- A cover for the side of a robot's elbow. It hides screw heads and a bearing, and on one side keeps a flat loom in its groove.
- It lies on a flat aluminium cheek with a round end of 29.5 mm radius. The cheek has eight M3 threads on a radius of 23.5 mm, the first at 22.5 degrees.
- The forearm's shell leaves a radius of 30.5 mm round the same centre.
- It brushes against door frames and bags, so nothing on it may catch.
- No load but knocks. Outdoors, in gloss black like the arm's other covers.
- Eight a year are needed.

Eight discs a year don't pay for a mould. Sintered in PA12 and painted, they can share a batch with other covers and match their finish.

The disc has a radius of 28.5 mm, 1 mm inside the cheek's edge, so the metal takes a knock from the side first. The outer edge is rounded by 1.2 mm and slides off whatever it touches.

Thickness follows from the screws. An M3 countersink is 1.7 mm deep here; at 2.5 mm the head sits flush, with 0.8 mm of nylon under the cone. The countersinks end 1.6 mm from the rim, just inside the rounding.

The back is plain and flat, so it closes the loom's groove, and one shape serves both sides of the elbow. All eight threads are used, which holds the thin disc down all round.

The model, in CadQuery:

```python
"""Elbow cap."""

import cadquery as cq

CHEEK_R = 29.5
CLEARANCE = {2: 2.4, 2.5: 2.9, 3: 3.4, 4: 4.5, 5: 5.5, 6: 6.6, 8: 9, 10: 11}

ELBOW_CAP_T = 2.5

cap = (
    cq.Workplane("XY")
    .circle(CHEEK_R - 1)
    .extrude(ELBOW_CAP_T)
    .faces(">Z")
    .edges()
    .fillet(1.2)
)

# countersunk M3 screws
cap = (
    cap.faces(">Z")
    .workplane(origin=(0, 0, ELBOW_CAP_T))
    .polarArray(23.5, 22.5, 360, 8)
    .cskHole(CLEARANCE[3], round(2.24 * 3, 2), 90)
)

result = cap
```
